- Fixed strip in a box side on which a drawer hangs and slides; one each side of every drawer.
- Box side: a housing 12.2 mm high and 4 mm deep.
- Drawer side: its face runs 1.5 mm from the box side and has a groove 12.5 mm high and 4.2 mm deep, open at both ends. The groove's upper wall rests on the strip.
- Length available: 330 mm, between the closed drawer's front and a stop behind.
- Load: a drawer of 3 kg with its contents. Drawn out 200 mm, it presses each strip with about 21 N down near the front and 6 N up at the drawer's rear end.
- The user pulls the drawer right out at times and must find the way back in by feel.
- Humidity 30 to 65 %; it must never jam. 1,800 a year.

Sliding without jamming decides the section. At 12 mm high the strip has 0.5 mm of play in the groove, while beech of that height swells by 0.3 mm at most in a year. At 9 mm wide it fills the 4 mm housing and stands out 5 mm: it crosses the 1.5 mm gap, reaches 3.5 mm into the groove and stays 0.7 mm off its bottom.

Beech is hard, even and slides well when waxed. It is planed to section and crosscut at 327 mm, 3 mm less than the room.

The front 9 mm taper by 3 mm on the upper, lower and inner faces. The tip is then only 6 mm high, so a groove held a few millimetres off still finds it. The back is flat for glue, and no screw head lies in the drawer's path.

The part in CadQuery (millimetres):

```python
"""Runner. Glue face on z = 0, nose at x = 0."""

import cadquery as cq

GAP = 1.5  # round the fronts
PLAY = 0.5
DRAWER_L = 330
HOUSING = 4
RUNNER_H = 12
RUNNER_W, RUNNER_L = 2 * HOUSING + GAP - PLAY, DRAWER_L - 2 * GAP
NOSE_L, NOSE_IN = 9, 3  # a runner's nose tapers on three faces and leads the drawer in

half = [(0, RUNNER_H / 2 - NOSE_IN), (NOSE_L, RUNNER_H / 2), (RUNNER_L, RUNNER_H / 2)]
nose = (
    cq.Workplane("XZ")
    .polyline([(0, RUNNER_W - NOSE_IN), (NOSE_L, RUNNER_W), (0, RUNNER_W)])
    .close()
    .extrude(RUNNER_H, both=True)
)
runner = (
    cq.Workplane("XY")
    .polyline([(x, -y) for x, y in half] + half[::-1])
    .close()
    .extrude(RUNNER_W)
    .cut(nose)
)

result = runner
```
